Index table's body, 200 a year. Datum: dial axis at the bench; x right, y rear, z up, mm. Envelope x ±80, y −100 to 80, z 80. Holds oil to z 27.

- Bench: M8 (±69.5, 70), (±48, −90); Ø8 dowels (±54.5, 70), (0, −90).
- Top: Ø130 carrier, sunk 6; M5 ring screws, radius 72, every 45° from 22.5°. Ø105 turret and rollers hang to z 59. Front lugs: M8 threads (±69.5, −91.5).
- Column: Ø26, shoulder z 22, Ø4 pin (0, 17.5), nut room Ø46 × 8 below.
- Cam Ø58 × 60 along x at y −43, z 40. Bearing covers about y −44: Ø45 spigots to x ±56, Ø64 rims sunk 9, M4 (±50°, ±130° from rearward) and one Ø3 pin each, in any of five holes (150° to 210°, every 15°), on radius 27.5.
- Side plates, M5: right ±36.5/±33 about the cam; left ±26.5/±31 about y −44.
- Underneath: window cover 118 × 60 at y −48; front-plate ears, M6 (±70, −93).
- M8 × 1 plugs, Ø16 sight glass, rear label.

Loads: 1,500 N at radius 65; 1.31 kN along the cam.

The body must hold two crossing axes true, keep oil in and fit a small base. The room is 132 mm wide under a 120 mm deck opening, so I sand cast it in grey iron GJL-300 with cores. The room has 1.5° draft and R4 round its floor and ceiling.

The side walls are 24 mm thick beside the cam, where they carry its bearings, and 14 mm beside the turret. One Ø45 bore runs through both, so the two bearing covers share an axis. The deck is 16 mm thick and takes the carrier's recess and the ring's threads.

Pockets at both rear corners leave a 15 mm floor flange for the bench screws. At the front, a recess between two lugs exposes a 20 mm foot for the other two.

A Ø62 trough clears the cam by 2 mm. A gutter at z 8.5 leads the oil to the drain. The window below is closed by a cover recessed 3.5 mm, so the cover stays clear of the bench.

The model, in CadQuery:

```python
"""Housing."""

import math
import cadquery as cq

EDGE = 0.5
LEAD_IN = 1.5
STATIONS = 8
STEP = 360 / STATIONS
FOLLOWER_R = 43
CAM_Y, CAM_Z = -FOLLOWER_R, 40
EIGHTHS = [STEP * (k + 0.5) for k in range(STATIONS)]  # ring screws
HALF_W, HEIGHT = 80, 80
FRONT, REAR = -100, 80
FRONT_WALL, RECESS_X, RECESS_R = -82.5, 57, 8
FOOT_T, FOOT_R = 20, 2
FLOOR_T, DECK_T = 15, 16
REAR_PAD_X = 32
BOLT_X, LUG_Y, REAR_BOLT_Y = 69.5, -91.5, 70
LUG_MOUTH = 9  # the countersink of the lugs' M8
DOWEL_D, REAR_DOWEL_X = 8, 54.5
FOOT_BOLT_X, FOOT_Y = 48, -90
FOOT_SEAT_D, FOOT_SINK = 14, 5
FILLER_X, FILLER_Z = -31, 44
CAST_R, DRAFT = 4, 1.5
ROOM_R, ROOM_FRONT, ROOM_FLOOR = 66, -75, 17
CHEEK_X, CHEEK_END = 56, -14  # the thick walls that carry the cam shaft
CAM_ROOM, CAM_ROOM_L = 62, 76  # the cam's trough
SUMP_Z, GUTTER_X, GUTTER_W = 8.5, -37, 10  # the lowest oil lies under the cam, and a gutter leads it to the drain
DECK_OPENING, CARRIER_D, CARRIER_SINK = 120, 130, 6
BOSS_D, BOSS_TOP = 46, 22  # the column's seat
NUT_ROOM_D, NUT_ROOM_H = 46, 8  # takes the locknut's socket
HOLE_DEPTH, LUG_THREAD = 9, 20  # small threads and pin holes; the lugs' M8
PLUG_D, PLUG_PITCH, PORT_DEPTH = 8, 1, 22
FILLER_SINK = 1.5
GLASS_Y, GLASS_Z = 4, 27  # the oil stands at the middle of the taper bearings' lowest rollers
DRAIN_D = PLUG_D - PLUG_PITCH
DRAIN_THREAD = 10
DRAIN_Y, DRAIN_Z, DRAIN_DEPTH = GLASS_Y, SUMP_Z + DRAIN_D / 2 - 0.5, HALF_W + GUTTER_X
SIGHT_D, SIGHT_T, SIGHT_PORT = 16, 7, 12
LID_Y = -48
WINDOW_L, WINDOW_W, WINDOW_R = 94, 30, 8
LID_L, LID_W, LID_R = 118, 60, 6
LID_SINK = 3.5
LID_THREAD = 6
GASKET_AT = 3.5
GASKET_GROOVE = (4, 1.6)  # width and depth: a fifth is squeezed when the cover lies on the iron
LID_SCREWS = [(x, y) for x in (-52.5, -17.5, 17.5, 52.5) for y in (-24.5, 24.5)]  # their holes end short of the oil
EAR_W, EAR_T, EAR_END = 20, 8, -84.5
EAR_R = 6.5
EAR_SCREW_Y, EAR_THREAD = -93, 14
EAR_SCREWS = [(side * (HALF_W - EAR_W / 2), EAR_SCREW_Y) for side in (-1, 1)]
TAG_Z = 41
TAG_RIVETS = [(x, y) for x in (-26.5, 26.5) for y in (-23.5, 23.5)]
RIVET_D, RIVET_DEPTH = 2, 6
ECCENTRIC = 1  # the bearing covers hold the cam shaft so far off the line bore's axis; turning both alike by 5 degrees lifts it by 0.09
LINE_BORE, COVER_SEAT_D, COVER_SINK = 45, 65, 9
RIM_SCREW_R, RIM_SCREWS = 27.5, (50, 130, 230, 310)
COVER_PIN_D, COVER_PIN_ANGLE = 3, 180
SEAT_PIN_HOLES = [COVER_PIN_ANGLE + 15 * k for k in range(-2, 3)]
COVER_SCREWS = [(u, v) for u in (-26.5, 26.5) for v in (-31, 31)]
STUDS = [(u, v) for u in (-36.5, 36.5) for v in (-33, 33)]
RING_SCREW_R = 72
COLUMN_D = 26
COLUMN_PIN = (0, 17.5)
COLUMN_PIN_D = 4
PITCH = {3: 0.5, 4: 0.7, 5: 0.8, 6: 1, 8: 1.25}
TAP_DRILL = {3: 2.5, 4: 3.3, 5: 4.2, 6: 5, 8: 6.8}
CLEAR = {2: 2.2, 3: 3.4, 4: 4.5, 5: 5.5, 6: 6.6, 8: 9}


def polar(r, angle):
    return (r * math.cos(math.radians(angle)), r * math.sin(math.radians(angle)))


def facing_up(z):
    return cq.Plane((0, 0, z), (1, 0, 0), (0, 0, 1))


def facing_down(z):
    return cq.Plane((0, 0, z), (1, 0, 0), (0, 0, -1))


def on_cam(x):
    """A plane on the cam axis at x that faces +x; its x points toward the dial axis."""
    return cq.Plane((x, CAM_Y, CAM_Z), (0, 1, 0), (1, 0, 0))


def on_bore(way, sink=0):
    """The like facing out of a side of the housing, on the line bore, which lies in front of the cam axis by the covers' eccentricity."""
    return cq.Plane((way * (HALF_W - sink), CAM_Y - ECCENTRIC, CAM_Z), (0, 1, 0), (way, 0, 0))


def turned(*points):
    """The solid whose half section goes through (radius, z) points."""
    return cq.Workplane("XZ").polyline(points).close().revolve(360, (0, 0, 0), (0, 1, 0)).val()


def drilled(d, depth):
    """A blind hole down from z = 0, with the drill's point."""
    return turned((0, 0), (d / 2, 0), (d / 2, -depth), (0, -depth - 0.3 * d))


def tapped(d, depth):
    """A blind thread down from z = 0; its core hole goes three pitches further."""
    core, end = TAP_DRILL[d], depth + 3 * PITCH[d]
    return turned((0, 0), (d / 2, 0), (d / 2, -depth), (core / 2, -depth), (core / 2, -end), (0, -end - 0.3 * core))


def lead_in(d):
    """The 30 degree mouth of a bore that goes down from z = 0."""
    return cq.Solid.makeCone(
        d / 2, d / 2 + LEAD_IN * math.tan(math.radians(30)), LEAD_IN, cq.Vector(0, 0, -LEAD_IN)
    )


def placed(tool, plane, points=((0, 0),)):
    """The tool at each of the plane's points."""
    return cq.Workplane(plane).pushPoints(points).eachpoint(lambda loc: tool.moved(loc), True)


def rounded_block(length, width, height, radius):
    """A block that stands on z = 0, with rounded upright edges."""
    return cq.Workplane().box(length, width, height, centered=(True, True, False)).edges("|Z").fillet(radius)


def housing_room():
    """The cored room: round for the turret, square for the cam, drafted from the cam's level"""
    side = [(CHEEK_X, ROOM_FRONT), (CHEEK_X, CHEEK_END), (ROOM_R, CHEEK_END + ROOM_R - CHEEK_X), (ROOM_R, 0)]
    outline = [(-x, y) for x, y in reversed(side)] + side
    plan = cq.Sketch().arc((ROOM_R, 0), (0, ROOM_R), (-ROOM_R, 0))
    for start, end in zip(outline, outline[1:]):
        plan = plan.segment(start, end)
    corners = cq.selectors.BoxSelector((-HALF_W, FRONT, -1), (HALF_W, -1, 1))
    plan = plan.assemble().vertices(corners).fillet(2 * CAST_R)

    level = cq.Workplane(facing_up(CAM_Z))
    upper = level.placeSketch(plan).extrude(HEIGHT - DECK_T - CAM_Z, combine=False, taper=DRAFT)
    lower = level.placeSketch(plan).extrude(ROOM_FLOOR - CAM_Z, combine=False, taper=DRAFT)
    room = upper.union(lower).faces("<Z or >Z").edges().fillet(CAST_R)

    boss = turned((0, ROOM_FLOOR), (BOSS_D / 2 + CAST_R, ROOM_FLOOR), (BOSS_D / 2, BOSS_TOP), (0, BOSS_TOP))
    room = (
        room.cut(cq.Workplane(obj=boss))
        .faces("<Z")
        .edges(cq.selectors.NearestToPointSelector((0, 0, ROOM_FLOOR)))
        .fillet(CAST_R)
    )
    cam_room = (
        cq.Workplane(on_cam(-CAM_ROOM_L / 2))
        .circle(CAM_ROOM / 2)
        .extrude(CAM_ROOM_L)
        .edges("%CIRCLE")
        .fillet(CAST_R - 1)
    )
    gutter = (
        cq.Workplane(origin=(GUTTER_X, (CAM_Y + DRAIN_Y) / 2, SUMP_Z))
        .slot2D(DRAIN_Y - CAM_Y + GUTTER_W, GUTTER_W, 90)
        .extrude(BOSS_TOP - SUMP_Z, taper=-2 * DRAFT)
        .faces("<Z")
        .edges()
        .fillet(CAST_R - 1)
    )
    return room.union(cam_room).union(gutter)


def front_recess():
    """Between the lugs, over the foot."""
    return (
        rounded_block(2 * RECESS_X, 2 * (FRONT_WALL - FRONT), HEIGHT, RECESS_R)
        .faces("<Z")
        .edges()
        .fillet(FOOT_R)
        .translate((0, FRONT, FOOT_T))
    )


def bolt_pockets():
    """Across both rear corners, between the flanges."""
    pocket = (
        rounded_block(HEIGHT - DECK_T - FLOOR_T, HALF_W + 2 * CAST_R, HALF_W / 2, 2 * CAST_R)
        .faces("<Z")
        .edges()
        .fillet(CAST_R)
    )
    middle = (REAR_PAD_X + REAR) / 2
    corner = cq.Plane((middle, middle, (HEIGHT - DECK_T + FLOOR_T) / 2), (0, 0, 1), (1, 1, 0))
    return cq.Workplane(obj=pocket.val().moved(corner.location)).mirror("YZ", union=True)


def window(height, wider=0):
    return rounded_block(WINDOW_L + 2 * wider, WINDOW_W + 2 * wider, height, WINDOW_R + wider).translate((0, LID_Y, 0))


def gasket_band(width, depth):
    return window(depth, GASKET_AT + width / 2).cut(window(depth, GASKET_AT - width / 2))


def lid_seat():
    return rounded_block(LID_L + 2 * EDGE, LID_W + 2 * EDGE, LID_SINK, LID_R + EDGE).translate((0, LID_Y, 0))


def ear_seats():
    """Under both lugs, open to the front and the side"""
    length, width = 1.75 * EAR_W, 1.5 * EAR_W
    return (
        rounded_block(length, width, EAR_T, EAR_R)
        .translate((HALF_W - EAR_W - 2 + length / 2, EAR_END + EDGE - width / 2, 0))
        .mirror("YZ", union=True)
    )


housing = (
    cq.Workplane()
    .box(2 * HALF_W, REAR - FRONT, HEIGHT, centered=(True, True, False))
    .translate((0, (FRONT + REAR) / 2, 0))
    .cut(front_recess())
    .edges(
        cq.selectors.BoxSelector(
            (-RECESS_X - 1, FRONT, HEIGHT - 1), (RECESS_X + 1, FRONT_WALL + 1, HEIGHT + 1)
        )
    )
    .chamfer(EDGE)
    .cut(bolt_pockets())
    .cut(housing_room())
)

# Output axis: carrier seat, column seat and the room for its nut
deck = facing_up(HEIGHT)
housing = (
    housing.copyWorkplane(cq.Workplane(deck))
    .cboreHole(DECK_OPENING, CARRIER_D, CARRIER_SINK, DECK_T + CAST_R)
    .cut(placed(lead_in(CARRIER_D), deck))
    .cut(placed(tapped(5, HOLE_DEPTH), deck, [polar(RING_SCREW_R, a) for a in EIGHTHS]))
    .copyWorkplane(cq.Workplane(facing_down(0)))
    .cboreHole(COLUMN_D, NUT_ROOM_D, NUT_ROOM_H, BOSS_TOP + 1)
    .cut(placed(lead_in(COLUMN_D), facing_up(BOSS_TOP)))
    .cut(placed(drilled(COLUMN_PIN_D, HOLE_DEPTH), facing_up(BOSS_TOP), [COLUMN_PIN]))
)

# Cam axis: one bore through both walls, with a seat at each end for the rim of an eccentric cover
housing = housing.cut(cq.Workplane(on_bore(1)).circle(LINE_BORE / 2).extrude(-2 * HALF_W))
for way in (1, -1):
    seat = on_bore(way, COVER_SINK)
    housing = (
        housing.cut(cq.Workplane(seat).circle(COVER_SEAT_D / 2).extrude(COVER_SINK))
        .cut(placed(lead_in(LINE_BORE), seat))
        .cut(placed(tapped(4, HOLE_DEPTH), seat, [polar(RIM_SCREW_R, a) for a in RIM_SCREWS]))
        .cut(placed(drilled(COVER_PIN_D, HOLE_DEPTH), seat, [polar(RIM_SCREW_R, a) for a in SEAT_PIN_HOLES]))
    )
for side, screws in ((on_cam(HALF_W), STUDS), (on_bore(-1), COVER_SCREWS)):
    housing = housing.cut(placed(tapped(5, HOLE_DEPTH), side, screws))

# Window to the cam, and the seats of its cover and of the front plate
housing = (
    housing.cut(window(BOSS_TOP))
    .cut(lid_seat())
    .cut(gasket_band(*GASKET_GROOVE).translate((0, 0, LID_SINK)))
    .cut(placed(tapped(4, LID_THREAD), cq.Plane((0, LID_Y, LID_SINK), (1, 0, 0), (0, 0, -1)), LID_SCREWS))
    .cut(ear_seats())
)
for x, y in EAR_SCREWS:
    housing = housing.cut(placed(tapped(6, EAR_THREAD), cq.Plane((x, y, EAR_T), (1, 0, 0), (0, 0, -1))))

# Mounting and dowel holes
lugs = [(side * BOLT_X, LUG_Y) for side in (-1, 1)]
lug_mouth = cq.Solid.makeCone(0, LUG_MOUTH / 2, LUG_MOUTH / 2, cq.Vector(0, 0, -LUG_MOUTH / 2))
foot_bolts = [(side * FOOT_BOLT_X, FOOT_Y) for side in (-1, 1)]
housing = (
    housing.cut(placed(tapped(8, LUG_THREAD), deck, lugs))
    .cut(placed(lug_mouth, deck, lugs))
    .copyWorkplane(cq.Workplane(deck))
    .pushPoints([(side * BOLT_X, REAR_BOLT_Y) for side in (-1, 1)])
    .hole(CLEAR[8])
    .copyWorkplane(cq.Workplane(deck))
    .pushPoints([(side * REAR_DOWEL_X, REAR_BOLT_Y) for side in (-1, 1)])
    .hole(DOWEL_D)
    .copyWorkplane(cq.Workplane(facing_up(FOOT_T)))
    .pushPoints(foot_bolts)
    .hole(CLEAR[8])
    .copyWorkplane(cq.Workplane(facing_up(FOOT_T)))
    .pushPoints([(0, FOOT_Y)])
    .hole(DOWEL_D)
)
# the bolts' seats also cut into the fillet around the foot
housing = housing.cut(
    cq.Workplane(facing_up(FOOT_T - FOOT_SINK))
    .pushPoints(foot_bolts)
    .circle(FOOT_SEAT_D / 2)
    .extrude(FOOT_SINK + 2 * FOOT_R)
)

# Oil ports: filler and drain M8 x 1, and the sight glass's seat
filler = cq.Plane((FILLER_X, FRONT_WALL, FILLER_Z), (1, 0, 0), (0, -1, 0))
drain = cq.Plane((-HALF_W, DRAIN_Y, DRAIN_Z), (0, 0, 1), (-1, 0, 0))
glass = cq.Plane((-HALF_W, GLASS_Y, GLASS_Z), (0, 0, 1), (-1, 0, 0))
tag = cq.Plane((0, REAR, TAG_Z), (1, 0, 0), (0, 1, 0))
housing = (
    housing.copyWorkplane(cq.Workplane(filler))
    .cboreHole(PLUG_D, FOOT_SEAT_D, FILLER_SINK, PORT_DEPTH)
    .cut(cq.Workplane(drain).circle(PLUG_D / 2).extrude(-DRAIN_THREAD))
    .cut(placed(drilled(DRAIN_D, DRAIN_DEPTH), drain))
    .copyWorkplane(cq.Workplane(glass))
    .cboreHole(SIGHT_PORT, SIGHT_D, SIGHT_T, PORT_DEPTH)
    .cut(placed(drilled(RIVET_D, RIVET_DEPTH), tag, TAG_RIVETS))
)

result = housing
```
